Two body covers of an indoor delivery robot meet in an upright seam on each side. We need a dark trim panel that hides the seam from 428 to 786 mm above the floor, and two screw heads beside it.

Take the robot's upright axis and the floor as datum. The body's radius is 211.9 mm at 786 high and 214.8 at 498. Below that it flares along a 1,250 mm arc, to 217.5 at 428. The seam lies at 0 degrees and runs from 246 to 882 high. The screws to hide are 5 degrees forward of it, 564 and 769 high, with flush 9 mm heads. The rear cover's own screws, 28 degrees behind the seam at the same heights, must stay reachable.

The panel must come away with the rear cover. It is wiped with disinfectant and brushed by passers-by. We need 400 a year.

The panel has to follow a surface that is nearly a cone above and flares below, so flat sheet bent one way will not lie down. I form 2 mm polycarbonate over a plug of the body's shape and rout the outline. The inside stands 0.05 mm off the body for the adhesive.

It is 110 mm wide and runs from 428 to 786 high. Centred 5 degrees behind the seam, it reaches about 10 degrees forward and 20 degrees back. That covers the front screws' heads with about 14 mm to spare at the side and leaves the rear screws open. The top edge is 17 mm above the upper hidden screw's centre. The seam stays in sight for 182 mm below the panel and 96 mm above it.

It is bonded only to the rear cover and laps the front one, so both come apart at the seam. Its front edge reaches past the body's widest line and hooks in by 212 x (1 - cos 10°) = 3.2 mm. The unscrewed rear cover must therefore be spread by that much on each side as it is drawn back; a half shell of 3 mm ABS, open in front, gives that by hand. The corners have a 10 mm radius, which leaves no sharp point to catch or lift.

The part in CadQuery (millimetres):

```python
"""Flank panel.

The z axis is the robot's upright axis, and z = 0 the floor. The panel is drawn with its middle toward -Y;
on the robot it is turned about z until its middle lies 5 degrees behind the seam.
"""

import cadquery as cq

THIN_WALL = 2  # the panel's thickness
BODY_PROFILE = ((249, 216, 0), (216, 378, 1250), (210.5, 930, 0))
FLANK_Z = 428
FLANK_TOP = 786
FLANK_W = 110
FLANK_R = 10
BOND = 0.05


def turned(profile, inset):
    """The round body of a profile, made larger all round by a negative inset."""
    # the inner side starts off the axis, and the offset brings it onto the axis
    corners = [(-inset, profile[0][1], 0), *profile, (-inset, profile[-1][1], 0)]
    wire = cq.Wire.makePolygon([cq.Vector(u, 0, v) for u, v, _ in corners], close=True)
    for u, v, r in corners:
        if r:
            corner = cq.Workplane(obj=wire).vertices(cq.selectors.NearestToPointSelector((u, 0, v)))
            wire = wire.fillet2D(r, corner.vals())
    return (
        cq.Workplane("XZ")
        .newObject(wire.offset2D(-inset, "intersection"))
        .toPending()
        .revolve(360, (0, 0, 0), (0, 1, 0))
    )


def flank_block():
    return (
        cq.Workplane("XZ")
        .center(0, (FLANK_Z + FLANK_TOP) / 2)
        .rect(FLANK_W, FLANK_TOP - FLANK_Z)
        .extrude(300)
        .edges("|Y")
        .fillet(FLANK_R)
    )


def make_flank_panel():
    return (
        turned(BODY_PROFILE, -BOND - THIN_WALL)
        .cut(turned(BODY_PROFILE, -BOND))
        .intersect(flank_block())
    )


result = make_flank_panel()
```
